- Two upright cable spaces flank the breakers of an indoor switchboard. Each needs a front cover that also hides the screws of the breaker plates, so that nobody can loosen these first.
- Datum: the front's centreline, the skin plane and half height.
- Corner post: edge at 442 mm from the centreline.
- Vent panels: edges at ±953 mm high.
- Breaker plates: faces 21 mm behind the skin, screws at 244 mm, ends at 254 mm. Everything inside 206 mm must stay in view.
- Fixing points: M6 threads with bearing faces 1.5 mm behind the skin, at 430 mm (heights 0 and ±825.5) and at 232 mm (heights ±902).
- The right cover carries a glued tag, 125 x 63.5 mm.
- One person takes the cover off, with a tool, to change a breaker. Otherwise it bears only a hand's push.
- Cables at 480 V run behind it, so it must be earthed through its screws.
- 2,000 a year.

This cover is a shallow pan, 218 x 1,903 mm, laser-cut from 1.5 mm DC01, folded and powder-coated. The sheet's thickness brings it flush with the skin on its fixing points. The paint is masked under the screw heads, so that the screws earth the cover.

Its inner edge lies 222 mm from the centreline. That is 22 mm inside the plate screws, so they can't be reached until the cover is off, and the breakers stay in view. At the post a 2 mm seam remains, and 1.5 mm at each vent panel.

The inner edge has only two screws, 1,804 mm apart. The flange along it stiffens this long span. All flanges are 20.5 mm deep. The inner one ends 0.5 mm in front of the breaker plates, which leaves no gap for a finger.

The five 7 mm holes are symmetrical about half height, so the same cover fits left and right, turned end for end. It weighs about 5.8 kg, which one person can lift off.

CAD program (OpenSCAD, mm):

```openscad
// Gutter cover, as it sits on the right. About its own middle, which lies 331 mm from the front's centreline
// at half height; y points up, and z forward out of the skin.

$fn = 96;
eps = 0.01;

WIDTH = 965;
HEIGHT = 2286;
MID = HEIGHT / 2;
STEP = 31.75;  // the 1.25 in grid of rails, bars and plates
COVER_T = 1.5;
GUTTER_R = 2;
CLEAR = 7;
RECESS = 21;  // from the skin to the posts' seats and the dead front
PAN_DEPTH = RECESS - 0.5;  // a cover bears on its standoffs, and its flanges stay just clear of the seats
SEAM = 2;  // between a cover and a post
SCREW_EDGE = 10;  // from a cover's edge to its screws
POST_FRONT = 40.5;
COVER_W = WIDTH - 2 * (POST_FRONT + SEAM);
COVER_SCREW_X = COVER_W / 2 - SCREW_EDGE;
GUTTER_IN = 222;
GUTTER_H = 1903;
GUTTER_W = COVER_W / 2 - GUTTER_IN;
GUTTER_X = (COVER_W / 2 + GUTTER_IN) / 2;
GUTTER_OUTER_Z = [10 * STEP, MID, HEIGHT - 10 * STEP];
GUTTER_INNER_Z = [241, HEIGHT - 241];
GUTTER_SCREW_X = GUTTER_IN + SCREW_EDGE;

SIDES = [-1, 1];

// Rectangle between two heights, with its upper corners rounded.
module arch(width, bottom, top, r) {
    hull() {
        for (s = SIDES)
            translate([s * (width / 2 - r), top - r])
                circle(r);
        translate([-width / 2, bottom])
            square([width, top - r - bottom]);
    }
}

// Section of a channel whose back lies on 0, with its legs downward and inside radius r.
module trough(width, depth, t, r) {
    difference() {
        arch(width, -depth, 0, r + t);
        arch(width - 2 * t, -depth - eps, -t, r);
    }
}

// Round holes, to this reach on both sides of the face.
module pierce(spots, d, reach = 8) {
    for (spot = spots)
        translate(spot)
            cylinder(d = d, h = 2 * reach, center = true);
}

// A pan with its face on z = 0, four flanges and open, relieved corners.
module pan(width, high, depth = PAN_DEPTH, t = COVER_T, r = GUTTER_R) {
    relief = 2 * (r + t) + t;
    rotate([90, 0, 0])
        linear_extrude(height = high - relief, center = true)
            trough(width, depth, t, r);
    rotate([90, 0, 90])
        linear_extrude(height = width - relief, center = true)
            trough(high, depth, t, r);
}

module cover(width, high, screws, r) {
    difference() {
        pan(width, high, r = r);
        pierce(screws, CLEAR);
    }
}

outer = [for (z = GUTTER_OUTER_Z) [COVER_SCREW_X - GUTTER_X, z - MID, 0]];
inner = [for (z = GUTTER_INNER_Z) [GUTTER_SCREW_X - GUTTER_X, z - MID, 0]];

cover(GUTTER_W, GUTTER_H, concat(outer, inner), GUTTER_R);
```
